Design a pivot pin for the ends of a robot's cranks. It holds a ball bearing on the crank and keeps the driven link from sliding off. Heights are from the crank's face.

- Crank: a 12 mm seat, 3 mm deep, with an M5 thread below it, 10 mm deep in all.
- Bearing: 12 × 28 × 8, standing on the crank's face. Only its inner ring may be clamped.
- Link: lies from 1 to 11 mm. Its bearing is held from the outside by a lip with a 23 mm opening. Round that, its outer side has a recess 33 mm wide and 1.5 deep.
- The next moving link passes at 12 mm.
- Radial load: up to 2.4 kN, the bearing's static rating.
- It must not work loose under reversing load.
- 1,200 a year, four in each robot.

The pin is a stepped, hollow piece, clamped by one countersunk M5 screw with a locking patch. Its 11.98 mm journal goes through the bearing and 2.7 mm into the crank's seat. The seat carries the side load, not the screw. The spigot stays 0.3 mm off the seat's floor, so the screw's force goes through the inner ring.

A 17 mm shoulder presses on that ring and passes through the link's 23 mm opening. Above it the head widens to 32 mm, more than the opening, so the link can't come off. The head lies in the link's recess with 0.3 mm beneath it. Its top is at 11.3 mm, 0.7 mm below the next link.

At the crank's face, 2.4 kN acting 4 mm out bends the 12 mm section, less its 5.5 mm hole, with about 60 N/mm². Blackened 42CrMo4 bears that with ease. Every step is round, so it is turned from bar, parted off and countersunk.

CAD program (CadQuery, mm):

```python
"""Crank pin. Its broad head caps the bearing."""

import cadquery as cq

CLEARANCE = {3: 3.4, 4: 4.5, 5: 5.5, 6: 6.6, 8: 9}
COUNTERSINK = 2.24  # ISO 10642 head over thread
SLIP = 0.02
LINK_BEARING = (12, 28, 8)  # 6001
PIN_SEAT = 3
PIN_HEAD = (17, 3)
CRANK_PIN_CAP = (32, 1.5)

bore, _, width = LINK_BEARING
top = width + PIN_HEAD[1] + 0.3
bottom = 0.3 - PIN_SEAT
lead = 0.4
thread = 5

pin = (
    cq.Workplane("XY", origin=(0, 0, bottom))
    .circle((bore - SLIP) / 2)
    .extrude(width - bottom)
    .faces("<Z")
    .edges()
    .chamfer(lead)
    .faces(">Z")
    .workplane()
    .circle(PIN_HEAD[0] / 2)
    .extrude(top - CRANK_PIN_CAP[1] - width)
    .faces(">Z")
    .workplane()
    .circle(CRANK_PIN_CAP[0] / 2)
    .extrude(CRANK_PIN_CAP[1])
    .faces(">Z")
    .edges()
    .chamfer(lead)
    .faces(">Z")
    .workplane()
    .cskHole(CLEARANCE[thread], COUNTERSINK * thread, 90)
)

result = pin
```
